This closes a fibre splice cassette from above, lifts off by hand whenever a splice is redone, and carries two labels, 35 × 80 and 52 × 22 mm. The cassette is 155 × 92 mm with its ends narrowed to 83 by 45 degree corners, starting 50 mm from the centre; on its long axis, 35 mm either side of the centre, are bosses with 4.6 mm bores, open for more than 2.5 mm of depth. A finger nut on the central stud clamps it down, with a 7.6 mm neck passing through and a 10.5 mm bearing face; 4,000 a year.

The cover is a flat ABS plate with the cassette's own outline, so it covers every lane and nothing sticks out to catch a fibre. At 2 mm thick it is stiffer than a thin lid would be under a clamp at its centre only.

Two 4 mm pegs, 2.5 long, enter the bosses with 0.3 mm play a side and stop it turning as the nut is tightened. They are hollow, with 1 mm walls, because a solid peg would leave a sink mark on the labelled face.

The centre hole is 8.2 mm: the nut's neck passes freely, and a ring 1.15 mm wide is left for the nut to bear on. Each end has a recess 24 mm long and 1.2 deep. The top edge has a 0.4 mm chamfer. The plate also has three shallow dimples and a row of 2.2 mm holes along its edges. It moulds in a plain two-part tool.

CAD program (OpenSCAD, mm):

```openscad
// Cassette cover.

$fn = 96;

KEY_X = 35;
KEY_D = 4;
CASSETTE_L = 155;
CASSETTE_W = 92;
CASSETTE_END_W = 83;
SHOULDER_X = 50;
COVER_T = 2;
COVER_CHAMFER = 0.4;
SMALL_D = 2.2;
HOLE_X = [35, 45];
COVER_HOLE_Y = 40.5;
COVER_END_HOLES = [[71, -5.5], [73.5, 0], [71, 5.5]];
COVER_RECESS = [1.2, 24];
DIMPLE_D = 4;
DIMPLE_DEPTH = 0.3;
DIMPLES = [[-KEY_X, 0], [KEY_X, 0], [0, -15]];
PEG_L = 2.5;
NECK_BORE = 8.2;
SIDES = [-1, 1];
eps = 0.01;

// convex plate with its top edges chamfered
module chamfered_plate() {
    hull() {
        linear_extrude(COVER_T - COVER_CHAMFER) children();
        linear_extrude(COVER_T) offset(delta = -COVER_CHAMFER) children();
    }
}

// wide middle; its 45 degree shoulders run on into the end plate
module middle_outline() {
    y = CASSETTE_W / 2;
    run = CASSETTE_W - CASSETTE_END_W;
    hull()
        for (u = SIDES, v = SIDES)
            polygon([
                [0, 0],
                [u * (SHOULDER_X + run), 0],
                [u * (SHOULDER_X + run), v * (y - run)],
                [u * SHOULDER_X, v * y],
                [0, v * y]
            ]);
}

module cassette_plate() {
    chamfered_plate() square([CASSETTE_L, CASSETTE_END_W], center = true);
    chamfered_plate() middle_outline();
}

// end recesses, flared at the top to chamfer their edges
module recesses() {
    size = [2 * COVER_RECESS[0], COVER_RECESS[1]];
    flare = COVER_CHAMFER + eps;
    for (s = SIDES)
        translate([s * CASSETTE_L / 2, 0, 0]) {
            translate([0, 0, -eps])
                linear_extrude(COVER_T + 2 * eps)
                    square(size, center = true);
            translate([0, 0, COVER_T - COVER_CHAMFER])
                linear_extrude(flare, scale = [1 + 2 * flare / size[0], 1 + 2 * flare / size[1]])
                    square(size, center = true);
        }
}

// hollow pegs
module pegs() {
    for (s = SIDES)
        translate([s * KEY_X, 0, -PEG_L])
            linear_extrude(PEG_L + eps)
                difference() {
                    circle(d = KEY_D);
                    circle(r = KEY_D / 2 - 1);
                }
}

module through_hole(d) {
    translate([0, 0, -eps]) cylinder(d = d, h = COVER_T + 2 * eps);
}

module small_holes() {
    for (x = HOLE_X, u = SIDES, v = SIDES)
        translate([u * x, v * COVER_HOLE_Y]) through_hole(SMALL_D);
    for (p = COVER_END_HOLES, s = SIDES)
        translate([s * p[0], p[1]]) through_hole(SMALL_D);
}

module cover() {
    difference() {
        cassette_plate();
        recesses();
        for (p = DIMPLES)
            translate([p[0], p[1], COVER_T - DIMPLE_DEPTH])
                cylinder(d = DIMPLE_D, h = DIMPLE_DEPTH + eps);
        through_hole(NECK_BORE);
        small_holes();
    }
    pegs();
}

cover();
```
